- Fits inside the inner end of a drone's arm, where two plates clamp the tube from above and below.
- Tube: carbon fibre, hexagonal, 19 mm across flats, 0.9 mm wall, flats up and down. Datum: its cut end.
- M3 screws enter through both flats, 9 and 39 mm from the end. They thread into two round metal posts, 5 mm across and 17 long, which this part must hold upright.
- Three motor wires, 1.7 mm across, leave the tube here beside the screws. They are in place, with plugs on both ends, before this part goes in, and mustn't rub on the cut edge.
- Full thrust puts about 62 N of shear on each screw at each face. The tube wall mustn't be crushed.
- Vibration at 60 Hz; outdoor use; low mass.
- 400 a year.

The metal posts carry the clamping. They are only 0.2 mm shorter than the tube's bore is high, so the flats close on them before they can crush. The insert just has to place the posts and guard the wires, and printed ASA is enough for that.

A tongue 9.4 mm wide and 16.8 mm high runs 45 mm into the tube. It leaves 0.2 mm for glue at top and bottom, and a channel on each side for wires. The posts are bonded in 5.4 mm bores with 2 mm of plastic beside them. Between them the tongue is cored to save mass.

At the tube's end a hexagonal collar, 4 mm long, lines the bore. A 1.2 mm flange covers the cut edge and stops the insert at the right depth. Both have a 1.4 mm slit at mid-height, so the wires are laid in sideways and their plugs needn't pass through. The slit is 0.3 mm narrower than a wire: the collar's thin lips spring apart to let each wire in, and once they are bonded in the tube they can't open again. A 2 mm slit would let the wires in freely, but it is 0.3 mm wider than a wire, so vibration could work one back out through it to rub on the cut edge.

It is printed standing on the flange. The leading end is chamfered 0.8 mm.

The model, in FreeCAD:

```python
"""Root insert. Bonded into the arm up to its flange. Its two posts take the bolts' load. The wires are laid in through a slit in its collar, which keeps them off the tube's edge.

The origin is midway between the posts, at mid-height. X runs into the tube, whose cut end is at x = -24. ARM_ROOT (the cut end) and ROOT_BOLTS are measured along the arm from the motor's axis."""

import math
import FreeCAD as App
import Part
from FreeCAD import Vector

ARM_AF = 19
ARM_WALL = 0.9
ARM_ROOT = -250
ROOT_BOLTS = (-211, -241)
GLUE_GAP = 0.2
ARM_BORE = ARM_AF - 2 * (ARM_WALL + GLUE_GAP)  # across the flats of what slides into an arm
TONGUE_W = 9.4
ARM_POST_D = 5
ROOT_COLLAR_L = 4
ROOT_FLANGE_T = 1.2

pitch, half = ROOT_BOLTS[0] - ROOT_BOLTS[1], sum(ROOT_BOLTS) / 2 - ARM_ROOT


def hex_prism(across, x, length):
    """Hexagonal prism along X, with corners on the Y axis."""
    r = across / 2 / math.cos(math.pi / 6)
    points = [Vector(x, r * math.cos(i * math.pi / 3), r * math.sin(i * math.pi / 3)) for i in range(6)]
    return Part.Face(Part.makePolygon(points + points[:1])).extrude(Vector(length, 0, 0))


rings = []
for across, x, length in ((ARM_BORE, -half, ROOT_COLLAR_L), (ARM_AF - 0.6, -half - ROOT_FLANGE_T, ROOT_FLANGE_T)):
    ring = hex_prism(across, x, length).cut(hex_prism(ARM_BORE - 2, x - 1, length + 2))
    # the slit, narrower than a 1.7 mm wire so that none slips back out
    slit = Part.makeBox(length + 2, 2 * ARM_AF, 1.4, Vector(x - 1, -ARM_AF, -0.7))
    rings.append(ring.cut(slit))

tongue = Part.makeBox(ROOT_FLANGE_T + half + pitch / 2 + 6, TONGUE_W, ARM_BORE,
                      Vector(-half - ROOT_FLANGE_T, -TONGUE_W / 2, -ARM_BORE / 2))

r = (TONGUE_W - 3) / 2
c = (pitch - 10) / 2 - r
z = -ARM_BORE / 2 - 1
slot = Part.Wire([
    Part.LineSegment(Vector(-c, -r, z), Vector(c, -r, z)).toShape(),
    Part.Arc(Vector(c, -r, z), Vector(c + r, 0, z), Vector(c, r, z)).toShape(),
    Part.LineSegment(Vector(c, r, z), Vector(-c, r, z)).toShape(),
    Part.Arc(Vector(-c, r, z), Vector(-c - r, 0, z), Vector(-c, -r, z)).toShape(),
])
tongue = tongue.cut(Part.Face(slot).extrude(Vector(0, 0, ARM_BORE + 2)))
for x in (-pitch / 2, pitch / 2):
    tongue = tongue.cut(Part.makeCylinder(ARM_POST_D / 2 + GLUE_GAP, ARM_BORE + 2, Vector(x, 0, z)))

root_insert = tongue.multiFuse(rings).removeSplitter()
tip = pitch / 2 + 6
root_insert = root_insert.makeChamfer(0.8, [e for e in root_insert.Edges if abs(e.CenterOfMass.x - tip) < 1e-4])

result = root_insert
Part.show(result)
```
